A robot carriage drives itself along a fixed rack, and this gear sits on its gearbox shaft. The rack is hardened, module 2, straight-toothed with a 20° pressure angle, and 24 mm wide.

The shaft points down. Measured up from its end, it is 25 mm in diameter for 38 mm, with an 8 mm key, and then steps out to a 34 mm shoulder. The rack lies beside the first 24 mm. The gearbox can be moved to set the mesh.

The shaft turns at 150 rpm, and the carriage must reach at least 400 mm/s. Torque is 84 N m in steady running and 240 N m at peak, in both directions. The gear must not creep along the shaft. It works in the open, near spatter, with a little grease. Yearly need: 200.

Speed sets the least tooth count. At 150 rpm, 25 teeth would give only 393 mm/s; 30 teeth have a 60 mm pitch circle and give 471 mm/s.

At peak torque the teeth push with 240 / 0.03 = 8,000 N. Over a 24 mm face, with a form factor of about 0.36, the root sees 8,000 / (24 x 2 x 0.36) = 463 MPa. Mild steel would yield, so I use 42CrMo4 that is bought hardened and tempered. It can still be turned, broached and hobbed, and needs no heat treatment that might distort the teeth.

The teeth cover the rack's full width. Above them a 48 mm hub fills the shaft's remaining 14 mm up to the shoulder. An M6 set screw in the hub bears on the key and stops creep; its thread is about 8 mm long. The teeth are cut 0.12 mm thin for backlash, and the gear is blackened.

CAD program (CadQuery, mm):

```python
"""Track pinion."""

import math
import cadquery as cq

LEAD_IN = 0.5
KEY = {10: (3, 6.2), 14: (5, 9), 22: (6, 13.5), 25: (8, 15.5)}  # DIN 6885: width, and its top from the axis
MODULE = 2
BACKLASH = 0.12
PINION_TEETH = 30
PINION_HUB = (48, 38)
RACK_W = 24
GEARBOX_SHAFT = 25


def polar(r, angle):
    return r * math.cos(math.radians(angle)), r * math.sin(math.radians(angle))


def gear_outline(teeth, backlash):
    """Involute teeth of 20 degrees, the first on +X."""
    r, angle = MODULE * teeth / 2, math.radians(20)
    base, tip, root = r * math.cos(angle), r + MODULE, r - 1.25 * MODULE
    start = max(base, root)
    middle = (start + tip) / 2

    def half(radius):
        roll = math.acos(min(base / radius, 1))
        return math.degrees((math.pi * MODULE / 2 - backlash) / (2 * r) + math.tan(angle) - angle - math.tan(roll) + roll)

    wire = cq.Workplane("XY").moveTo(*polar(root, -half(root)))
    for k in range(teeth):
        a, after = 360 * k / teeth, 360 * (k + 1) / teeth
        if start > root:
            wire = wire.lineTo(*polar(start, a - half(start)))
        wire = (
            wire.threePointArc(polar(middle, a - half(middle)), polar(tip, a - half(tip)))
            .lineTo(*polar(tip, a + half(tip)))
            .threePointArc(polar(middle, a + half(middle)), polar(start, a + half(start)))
        )
        if start > root:
            wire = wire.lineTo(*polar(root, a + half(root)))
        if k < teeth - 1:
            wire = wire.lineTo(*polar(root, after - half(root)))
    return wire.close()


hub, length = PINION_HUB
key_width, key_top = KEY[GEARBOX_SHAFT]

pinion = gear_outline(PINION_TEETH, BACKLASH).extrude(RACK_W)
pinion = pinion.union(
    cq.Workplane("XY", origin=(0, 0, RACK_W)).circle(hub / 2).extrude(length - RACK_W)
)

# A bore with its lead-in.
pinion = pinion.cut(cq.Workplane("XY").circle(GEARBOX_SHAFT / 2).extrude(length))
pinion = (
    pinion.faces(">Z")
    .edges(cq.selectors.RadiusNthSelector(0))
    .chamfer(LEAD_IN)
)

keyway = cq.Workplane("XY").box(key_top + 0.3, key_width, length, centered=(False, True, False))
set_screw = cq.Workplane("YZ", origin=(0, 0, length - 7)).circle(6 / 2).extrude(hub / 2)

result = pinion.cut(keyway).cut(set_screw)
```
